The back of a servo motor needs a lid that keeps dust off its resolver and plugs, and that comes off for service. It closes a cast shield about 97 mm across, whose open room has walls 3.4 mm thick, 7 mm at the top. Four M3 threads stand at (±30.8, 33.2) and (±30.6, -31.4) from the axis. Between lid and shield lies a silicone sponge gasket, 1.5 mm thick, that passes inboard of the screws and should be squeezed to 1.0 mm.

Inside, a plastic guard about 28 mm across at its top reaches 1 mm past the shield's rear face, on the axis. Up to 30 mm behind that face is free. The shield may reach 125 °C. We make 6,000 motors a year.

A die casting in A380 can be used as it leaves the die, with only tumbling and paint, so no machining is paid for. The plate is 2 mm thick.

Sponge gives no firm end to tightening, so each screw hole has a stop 1 mm high that lands on the shield. The gasket is then squeezed by a third, however hard the screw is turned.

The guard ends level with the underside of the plate. A low dome over the middle, 62 mm across at its foot, lifts the ceiling by 1.5 mm there and leaves the rest flat. The crown stands 3.5 mm above that underside.

A lip 2.5 mm deep reaches 1.5 mm into the shield's room, with 0.25 mm of play. It places the cover before the screws go in and stiffens the rim over the 60 mm or so between screws. It is interrupted at the screw bosses.

CAD program (CadQuery, mm):

```python
"""Rear cover. z = 0 is the underside of its plate, 1 mm behind the shield's rear face; z runs rearward from the motor and y is up."""

import math
import cadquery as cq

FRAME = 98.3  # across the flats of flange and housing
HALF = FRAME / 2
BODY_L = 175  # mounting face to the crown of the rear cover
DRAFT = 1.5
CORE_DRAFT = 2
CLEARANCE_HOLES = {2.5: 2.7, 3: 3.4, 4: 4.5}
REAR_AT = 149  # the joint between housing and rear shield
REAR_L, REAR_WALL, DECK_T = 21.5, 3.4, 7
DECK_HALF, DECK_DROP, PAD_HALF, SHOULDER_FOOT = 28, 45, 23, 43.5
KEEL_HALF, KEEL_RISE = 23, 43  # the underside
REAR_TAPER = REAR_L * math.tan(math.radians(DRAFT))
GASKET_FITTED = 1
GASKET_EAR_R = 5.9
STOP_R = 2.7
COVER_AT = REAR_AT + REAR_L + GASKET_FITTED
COVER_T, DOME_R, DOME_TOP_R, COVER_LIP_H, COVER_LIP_T, COVER_LIP_PLAY = 2, 31, 27, 2.5, 2, 0.25
COVER_SCREWS = [(sx * x, y) for x, y in ((30.8, 33.2), (30.6, -31.4)) for sx in (1, -1)]
COVER_SCREW = 3


def half_section(*points):
    """The outline through (radius, z) points, to be revolved about z."""
    return cq.Workplane("XZ").polyline(points).close()


def outline(corners):
    """The outline through (x, y, corner radius) points."""
    points = [corner[:2] for corner in corners]
    flat = cq.Sketch().polygon([*points, points[0]])
    for x, y, radius in corners:
        flat = flat.reset().vertices(cq.selectors.NearestToPointSelector((x, y, 0))).fillet(radius)
    return flat.reset()


def both_sides(corners):
    return [*corners, *[(-x, y, radius) for x, y, radius in reversed(corners)]]


def inset(corners, distances):
    """The corners of an anticlockwise outline whose sides are moved inward, each by its distance."""
    lines = []
    for (x0, y0, _), (x1, y1, _), distance in zip(corners, corners[1:] + corners[:1], distances):
        length = math.hypot(x1 - x0, y1 - y0)
        nx, ny = (y0 - y1) / length, (x1 - x0) / length
        lines.append((nx, ny, nx * x0 + ny * y0 + distance))
    return [((c * e - f * b) / (a * e - d * b), (a * f - d * c) / (a * e - d * b), corner[2]) for (a, b, c), (d, e, f), corner in zip(lines[-1:] + lines, lines, corners)]


def rear_corners(deck=HALF):
    return both_sides([(KEEL_HALF, -HALF, 2.5), (KEEL_HALF, -KEEL_RISE, 2), (HALF, -PAD_HALF, 3), (HALF, PAD_HALF, 3), (SHOULDER_FOOT, PAD_HALF, 1.5), (DECK_HALF, DECK_DROP, 2), (DECK_HALF, deck, 1.5)])


def cover_corners():
    """The rear shield's outline at its rear face: drafted all round, but for the milled deck."""
    corners = rear_corners(HALF + REAR_TAPER)
    return inset(corners, [REAR_TAPER] * len(corners))


def room_corners(play=0.0):
    """The mouth of the room that holds the resolver and the leads."""
    wall = REAR_TAPER + REAR_WALL + play
    shoulder_run = (SHOULDER_FOOT - DECK_HALF) / (DECK_DROP - PAD_HALF)
    keel_run = (HALF - KEEL_HALF) / (KEEL_RISE - PAD_HALF)
    corners = both_sides([(KEEL_HALF - keel_run * (HALF - KEEL_RISE), -HALF, 4), (HALF, -PAD_HALF, 4), (HALF, PAD_HALF - (HALF - SHOULDER_FOOT) / shoulder_run, 4), (DECK_HALF - shoulder_run * (HALF - DECK_DROP), HALF, 3)])
    return inset(corners, [wall, wall, wall, DECK_T + play, wall, wall, wall, wall])


def at_screws(shape):
    return cq.Workplane("XY").pushPoints(COVER_SCREWS).eachpoint(lambda loc: shape.moved(loc))


crown = BODY_L - COVER_AT
cover = (
    cq.Workplane("XY")
    .placeSketch(outline(cover_corners()))
    .extrude(COVER_T, taper=2 * DRAFT)
    .union(half_section((0, COVER_T), (DOME_R, COVER_T), (DOME_TOP_R, crown), (0, crown)).revolve(360, (0, 0, 0), (0, 1, 0)))
    .cut(half_section((0, 0), (DOME_R - 0.4, 0), (DOME_TOP_R - 0.4, crown - COVER_T), (0, crown - COVER_T)).revolve(360, (0, 0, 0), (0, 1, 0)))
)

# a lip between the screws locates it in the rear shield and stiffens the gasket's face
lip_room = cq.Workplane("XY").placeSketch(outline(room_corners(COVER_LIP_PLAY + COVER_LIP_T))).extrude(COVER_LIP_H, taper=-2 * CORE_DRAFT)
ear_r = GASKET_EAR_R + 1
ear = cq.Solid.makeCone(ear_r, ear_r + COVER_LIP_H * math.tan(math.radians(2 * CORE_DRAFT)), COVER_LIP_H)
lip = (
    cq.Workplane("XY")
    .placeSketch(outline(room_corners(COVER_LIP_PLAY)))
    .extrude(COVER_LIP_H, taper=2 * CORE_DRAFT)
    .cut(lip_room)
    .cut(at_screws(ear))
    .mirror("XY")
)
cover = cover.union(lip)

hole_r = CLEARANCE_HOLES[COVER_SCREW] / 2
stop = cq.Solid.makeCone(STOP_R, STOP_R + 0.05, GASKET_FITTED, pnt=cq.Vector(0, 0, -GASKET_FITTED))
cover = (
    cover.union(at_screws(stop))
    .cut(cq.Workplane("XY").pushPoints(COVER_SCREWS).circle(hole_r).extrude(-GASKET_FITTED))
    .cut(at_screws(cq.Solid.makeCone(hole_r, hole_r + 0.2, COVER_T)))
)

result = cover
```
